The lower end of our vertical thruster needs closing. The thruster is filled with oil on the bench and then lowered, this end first, through a collar with a bore of 140.2 mm. Nothing may stick out beyond that, and nothing may have to be fitted afterwards except the cable's plug.

The housing is 140 across with a 108 bore. A spigot may enter it by 22 mm, and four M6 threads lie on a 122 circle. Your part has to carry three things: a cable penetrator with a 12 mm long M16 × 1.5 stud and a 19 mm hexagon, an oil compensator with the same stud and a body 56 across, and an M8 filler plug with a head 14 across. Oil inside and sea outside stay within 0.5 bar of each other. Six a year.

The collar's bore decides the layout: all three fittings must share a 140 mm circle and still leave room for four screw heads.

I put the compensator 24 mm to one side of the centre, so its body reaches 52 mm out. The penetrator goes 32 mm to the other side. The filler sits 38 mm off that line and 8 mm towards the penetrator, its seat about 14 mm clear of the compensator's body. Its plug is sunk 6 mm into a 15 mm seat.

The cover is turned from 6061: a 14 mm flange, 140 across with a 3 mm rounded edge that leads into the collar, and a 22 mm spigot with one O-ring. It stays solid, 36 mm through, because the pressure is balanced and hollowing it would only add work. The M16 threads are 14 deep for the 12 mm studs, and smaller holes run on from them to the oil.

The part in CadQuery (millimetres):

```python
"""Lift cover. Carries lead, compensator and filler within the housing's outline, so that the thruster goes through its collar filled and shut."""

import cadquery as cq

CLEAR = {3: 3.4, 4: 4.5, 5: 5.5, 6: 6.6, 8: 9, 10: 11, 12: 13.5}
LIFT_R, LIFT_BORE, LIFT_BOLT_R, LIFT_BOLTS = 70, 108, 61, 4
SPIGOT = 22
GROOVE = 4
GROOVE_DEPTH = 2.35
PLUG_SEAT_D = 15
PLUG_SINK = 6
COVER_T, COVER_LEAD, COVER_COMPENSATOR, COVER_FILLER = 14, (-32, 0), (24, 0), (-8, 38)


def groove(r, z, width=GROOVE, depth=GROOVE_DEPTH):
    """Points of an O-ring groove that starts at z in the radius r, in rising z."""
    return [(r, z), (r - depth, z), (r - depth, z + width), (r, z + width)]


def spigot_line(bore):
    """The sealed spigot that enters a motor housing, in rising z from its shoulder."""
    r = bore / 2 - 0.03
    return [(r, 0), *groove(r, 9), (r, SPIGOT - 2), (r - 1, SPIGOT)]


through = COVER_T + SPIGOT
part = (
    cq.Workplane("XZ")
    .moveTo(0, -COVER_T)
    .lineTo(LIFT_R - 3, -COVER_T)
    .tangentArcPoint((LIFT_R, 3 - COVER_T), relative=False)
    .lineTo(LIFT_R, 0)
    .polyline(spigot_line(LIFT_BORE), includeCurrent=True)
    .lineTo(0, SPIGOT)
    .close()
    .revolve(360, (0, 0, 0), (0, 1, 0))
)

# All holes go up from the outer face
part = part.copyWorkplane(cq.Workplane("XY", origin=(0, 0, -COVER_T)))
part = part.polarArray(LIFT_BOLT_R, 180 / LIFT_BOLTS, 360, LIFT_BOLTS).circle(CLEAR[6] / 2).cutBlind(COVER_T)

part = part.copyWorkplane(cq.Workplane("XY", origin=(0, 0, -COVER_T)))
part = part.pushPoints([COVER_LEAD, COVER_COMPENSATOR]).circle(16 / 2).cutBlind(14)
part = part.copyWorkplane(cq.Workplane("XY", origin=(0, 0, -COVER_T)))
part = part.pushPoints([COVER_LEAD, COVER_COMPENSATOR]).circle(14.5 / 2).cutBlind(through)

# The sunk seat and M8 thread of an oil plug, drilled through to the oil
for d, depth in ((PLUG_SEAT_D, PLUG_SINK), (8, PLUG_SINK + 12), (6.8, through)):
    part = part.copyWorkplane(cq.Workplane("XY", origin=(0, 0, -COVER_T)))
    part = part.pushPoints([COVER_FILLER]).circle(d / 2).cutBlind(depth)

result = part
```
